When a wheeled reject bin is pushed home, a magnetic lock on a fixed post behind it takes hold. This part is what the magnet grips.

- It sits on the bin's rear wall, which is flat steel sheet 1.9 mm thick. Its centre is 475 mm above the ground, on the bin's middle line.
- The magnet's face is 30 mm wide and 44 mm high, opposite that centre. It should hold 150 N.
- The bin steers on swivel castors, so it may arrive 12 mm to either side and 10 mm high or low. The magnet must still be fully covered.
- It is also the bin's end stop, and meets the magnet each time.
- The fixed post is set to suit the part's thickness.
- It is painted together with the bin.
- 20 a year.

The magnet needs iron, so this is mild steel, and a plain plate is all the job asks. It is laser-cut and welded to the bin's wall, so no screw head stands between it and the magnet.

Its size follows from how badly the bin can be parked. At 60 mm wide it covers the 30 mm magnet with 15 mm to spare each side. At 70 mm high it has 13 mm above and below.

The plate is 6.35 mm thick, over three times the wall behind it. It spreads the lock's pull and the knocks of closing over the thin sheet. The corners have a 4 mm radius, since the bin is handled when it is out.

Powder coating covers the face too. The film keeps the magnet slightly off the steel, so the 150 N has to be tested with the coating on.

The model, in build123d:

```python
"""Bin armature, drawn lying flat about its centre: the side welded to the bin's wall is on z = 0, and its height runs along y."""

from math import radians, sin, tan
from build123d import *

BIN_ARMATURE = (60, 70, 6.35)


def outline(corners, plane=Plane.XY):
    """A face through corners (x, y) or (x, y, size): a positive size rounds the corner, a negative one chamfers it."""
    turns = []
    for before, corner, after in zip(corners[-1:] + corners[:-1], corners, corners[1:] + corners[:1]):
        at, size = Vector(*corner[:2]), corner[2] if len(corner) > 2 else 0
        u, v = (Vector(*before[:2]) - at).normalized(), (Vector(*after[:2]) - at).normalized()
        half = radians(u.get_angle(v)) / 2
        back = size / tan(half) if size > 0 else -size
        crown = at + (u + v).normalized() * (size / sin(half) - size) if size > 0 else None
        turns.append((at + u * back, crown, at + v * back))
    edges = []
    for (start, crown, end), (onward, _, _) in zip(turns, turns[1:] + turns[:1]):
        if crown is not None:
            edges.append(Edge.make_three_point_arc(start, crown, end))
        elif (end - start).length > 1e-6:
            edges.append(Edge.make_line(start, end))
        if (onward - end).length > 1e-6:
            edges.append(Edge.make_line(end, onward))
    face = Face(Wire(edges))
    return plane * (face if face.normal_at().Z > 0 else -face)


def slab(width, depth, radius, z=0, plane=Plane.XY):
    """A rectangle with round (or, if negative, chamfered) corners."""
    return outline([(i * width / 2, k * depth / 2, radius) for i, k in ((-1, -1), (1, -1), (1, 1), (-1, 1))], plane.offset(z))


with BuildPart() as plate:
    extrude(slab(*BIN_ARMATURE[:2], 4), BIN_ARMATURE[2])

result = plate.part
```
